This beam forms the left or right wall of the battery bay in a spraying drone's frame; 2,000 are needed a year, for work in dust and crop chemicals. Take x outward from the bay's wall, y along it from the middle and z up from the arm axis: it lies against the corner posts' tabs at x = 0, between post faces at y = ±122, where the tabs have M5 threads at y = ±104, z = 16, -8, -41 and -71, and 6 mm pin holes at z = 29 and -84; each joint passes on 300 N m of bending, and the frame also twists. The pack's shoulders rest on it at z = 40, a pack guide is screwed on with two M4 at z = -25 and -57, 10 mm ahead of the middle, and six leads up to 7 mm thick must run fore and aft outside the bay, through grommets for 40 × 36 mm openings, with 25 mm of room outward.

Twist asks for closed cells, and the leads ask for a duct, so one hollow section does both. It is extruded in 6063-T6, 135 mm high and 22 mm deep, and sawn to 243 mm. The post faces stand 244 mm apart; a beam of that full length would have no gap, and sawn slightly long it would keep the pins out of their holes. So 0.5 mm is left free at each end. A 3 mm web lies on the posts, with a 2 mm skin outside. The upper cell is the duct; two 40 × 36 mm slots in the web let the leads in and out.

The two pins at each end are 113 mm apart, so 300 N m puts 2.7 kN on each. On 6 × 3 mm of web that is 147 MPa of bearing pressure. The screws only clamp. To reach them, the skin is cut away over the last 26.5 mm at both ends.

The guide's M4 threads need depth, so they lie in two 7 mm ribs between the cells. They are drilled 10 mm to both sides of the middle, which lets the same beam serve left and right.

The model, in build123d:

```python
"""Side beam. Its upper cell is the duct of the harness, out of the battery's way."""

from collections import namedtuple
from build123d import *

Hole = namedtuple("Hole", "at along d depth tap sink fine", defaults=(0, 0, 0))
PITCH = {3: 0.5, 4: 0.7, 5: 0.8, 6: 1, 8: 1.25, 10: 1.5, 12: 1.75}
PX = (1, 0, 0)
NX = (-1, 0, 0)
SIDES = (1, -1)
FRAME_BOTTOM = -95
BEAM_TOP = 40
WEB_IN, WEB_T, BEAM_OUT, BEAM_END, SKIN_T, SKIN_END, RELIEF = 138, 3, 160, 122, 2, 95, 3  # the skin is cut back at the ends, over the screws
END_GAP = 0.5  # from each end to its post's face at BEAM_END, so that a beam sawn slightly long still takes its pins
RIB_Z, RIB_T, SLOT_L, SLOT_W, SLOT_R = (-25, -57), 7, 150, 16, 7
BEAM_SCREW_Y, BEAM_SCREW_Z, BEAM_PIN_Z, BEAM_PIN = 104, (16, -8, -41, -71), (29, -84), (6, 12)  # two pins take a joint's 300 N m, 2.7 kN each, without slip
DUCT_Y, DUCT_Z, DUCT_SIZE = 62, 13.5, (40, 36, 7)  # where the harness enters and leaves a side beam
GUIDE_Y = -10


def outline(points, radius=0):
    anticlockwise = sum(a[0] * b[1] - a[1] * b[0] for a, b in zip(points, [*points[1:], points[0]])) > 0
    with BuildSketch() as flat:
        Polygon(*(points if anticlockwise else points[::-1]), align=None)
        if radius:
            fillet(flat.vertices(), radius)
    return flat.sketch


def oblong(wide, high, radius=0, at=(0, 0)):
    return outline([(at[0] + x * wide / 2, at[1] + y * high / 2) for x, y in ((-1, -1), (1, -1), (1, 1), (-1, 1))], radius)


def rod(d, at, along, length, end_d=None):
    """A cylinder, or with end_d a cone."""
    plane = Plane(Vector(at), z_dir=Vector(along))
    return Solid.make_cone(d / 2, end_d / 2, length, plane) if end_d is not None else Solid.make_cylinder(d / 2, length, plane)


def block(x, y, z):
    """A box between two values of each axis."""
    return Solid.make_box(abs(x[1] - x[0]), abs(y[1] - y[0]), abs(z[1] - z[0]), Plane((min(x), min(y), min(z))))


def prism(sketch, start, end, taper=0, edge=0, plane=Plane.XY):
    """The sketch drawn from start to end over the plane, narrowing by the taper, its far edge rounded."""
    way = Axis(plane.offset(start).origin, plane.z_dir * (end - start))
    with BuildPart() as body:
        extrude(plane.offset(start) * sketch, abs(end - start), dir=way.direction)
        if taper:
            draft(body.faces().sort_by(way)[1:-1], Plane(way.position, z_dir=way.direction), taper)
        if edge:
            fillet(body.faces().sort_by(way)[-1].edges(), edge)
    return body.part


def bores(holes):
    """The room that drills and taps leave; a thread is plain, and its drill goes on to the hole's depth."""
    cuts = []
    for h in holes:
        mouth, way = Vector(h.at), Vector(h.along)
        cuts.append(rod(h.d, mouth, way, h.tap or h.depth))
        if h.tap and h.depth > h.tap:
            cuts.append(rod(h.d - PITCH[h.d], mouth + way * h.tap, way, h.depth - h.tap))
        if h.sink:
            cuts.append(rod(h.sink, mouth, way, (h.sink - h.d) / 2 + 0.5, h.d - 1))
    return cuts


BEAM_HOLES = [Hole((WEB_T, s * BEAM_SCREW_Y, z), NX, 5.5, WEB_T + 2) for s in SIDES for z in BEAM_SCREW_Z]
BEAM_PINS = [Hole((WEB_T, s * BEAM_SCREW_Y, z), NX, BEAM_PIN[0], WEB_T + 2) for s in SIDES for z in BEAM_PIN_Z]
FLANGE_W = BEAM_OUT - WEB_IN
SIDE_BEAM_HOLES = [Hole((0, s * GUIDE_Y, z), PX, 4, 12, 9.5) for s in SIDES for z in RIB_Z]
BEAM_SLOT = (SLOT_L, SLOT_W, SLOT_R, (0, sum(RIB_Z) / 2))
DUCT_SLOTS = [(*DUCT_SIZE, (s * DUCT_Y, DUCT_Z)) for s in SIDES]


def beam_section():
    """Two closed cells, which take the frame's twist, on one web."""
    (low, high), half = sorted(RIB_Z), RIB_T / 2
    with BuildSketch() as section:
        add(outline([(0, FRAME_BOTTOM), (FLANGE_W, FRAME_BOTTOM), (FLANGE_W, low + half), (WEB_T, low + half), (WEB_T, high - half), (FLANGE_W, high - half),
                     (FLANGE_W, BEAM_TOP), (0, BEAM_TOP)], 0.8))
        for z0, z1 in ((FRAME_BOTTOM + WEB_T, low - half), (high + half, BEAM_TOP - WEB_T)):
            add(outline([(WEB_T, z0), (FLANGE_W - SKIN_T, z0), (FLANGE_W - SKIN_T, z1), (WEB_T, z1)], 0.8), mode=Mode.SUBTRACT)
    return section.sketch


holes = SIDE_BEAM_HOLES
slots = [BEAM_SLOT, *DUCT_SLOTS]

with BuildPart() as body:
    add(prism(beam_section(), END_GAP - BEAM_END, BEAM_END - END_GAP, plane=Plane.XZ))
    add([prism(oblong(*slot), -1, WEB_T + 1, plane=Plane.YZ) for slot in slots], mode=Mode.SUBTRACT)
    add([block((FLANGE_W - RELIEF, FLANGE_W), (s * SKIN_END, s * BEAM_END), (FRAME_BOTTOM, BEAM_TOP)) for s in SIDES], mode=Mode.SUBTRACT)
    add(bores(BEAM_HOLES + BEAM_PINS + holes), mode=Mode.SUBTRACT)

result = body.part
```
